The front of a field gantry stands on two legs whose length the grower can change. This is the fixed upper half of one.

Heights are measured down from the plate that it is welded to, 1,090 mm above the ground.
- A lower leg, 65 mm square, slides inside. Its top lies 205 mm down at the normal setting.
- An M16 bolt runs fore and aft through both, 430 mm down. The lower leg has holes at 100 mm steps.
- An M12 bolt in a welded boss, 28 mm across, presses on the lower leg from the side, 335 mm down.
- The wheel stands 180 mm to one side and carries 3.6 kN. A rut may push it back with half of that.
- The top of the wheel's tyre lies 570 mm below the plate.

Volume: 120 a year.

A rut gives the worst load: 1.8 kN at the ground, 1.09 m below the plate, is 1.96 kN m. Square tube of 75 × 75 × 4 has a section modulus of 24.6 cm³, so it bears 80 MPa there, and 26 more from the wheel's offset. In S355 that leaves ample reserve for shocks. The bore is 67 mm, which lets a 65 mm leg slide with 1 mm on each side.

The tube is sawn to 500 mm. That ends it above the tyre and gives the lower leg 295 mm of overlap.

The M16 bolt passes 16.5 mm holes in both walls, 70 mm from the lower end. The wheel's load presses on them with only 28 MPa. A 13.5 mm hole in one side lets the M12 bolt through to take up the play.

The part in build123d (millimetres):

```python
"""Short leg."""

import math
from build123d import *

CLEAR = {3: 3.4, 4: 4.5, 5: 5.5, 6: 6.6, 8: 9, 10: 11, 12: 13.5, 16: 17.5}
CAGE_LOW = 1100
VENT_D, VENT_AT = 5, 50  # lets the air out of a tube that is welded shut
LEG, LEG_WALL, LEG_END = 75, 4, 590
FOOT_T = 10
LEG_HOLE_D = 16.5
LEG_HOLE_Z = 460
LEG_HOLE_PITCH = 100
LEG_BOLT_Z = LEG_HOLE_Z + 2 * LEG_HOLE_PITCH
LEG_CLAMP_Z = 755
HANGING = (Align.CENTER, Align.CENTER, Align.MAX)


def holes(plane, spots, d, depth):
    """Plain holes into the open part, from a plane whose normal points out of it."""
    with Locations(plane), Locations(*spots):
        Cylinder(d / 2, depth, align=HANGING, mode=Mode.SUBTRACT)


def tube(w, h, wall, length, mitres=(0, 0), vent=False, vent_at=VENT_AT):
    """Hollow section along z from 0; a mitre leaves the +x side longer."""
    with BuildPart() as bar:
        with BuildSketch(Plane.XY.offset(-w)):
            RectangleRounded(w, h, 1.5 * wall)
            RectangleRounded(w - 2 * wall, h - 2 * wall, 0.5 * wall, mode=Mode.SUBTRACT)
        extrude(amount=length + 2 * w)
        for z, way, mitre in zip((0, length), (1, -1), mitres):
            split(bisect_by=Plane((0, 0, z), z_dir=(math.tan(math.radians(mitre)), 0, way)), keep=Keep.TOP)
        if vent:
            holes(Plane.XZ.offset(h / 2), [(0, vent_at)], VENT_D, wall)
    return bar.part


SHORT_LEG_L = CAGE_LOW - FOOT_T - LEG_END
length = SHORT_LEG_L
mitre = 0

with BuildPart() as leg:
    add(tube(LEG, LEG, LEG_WALL, length, (mitre, 0)))
    holes(Plane.YZ.offset(LEG / 2), [(0, length + LEG_END - LEG_BOLT_Z)], LEG_HOLE_D, LEG)
    holes(Plane.XZ.offset(LEG / 2), [(0, length + LEG_END - LEG_CLAMP_Z)], CLEAR[12], LEG_WALL)

result = leg.part
```
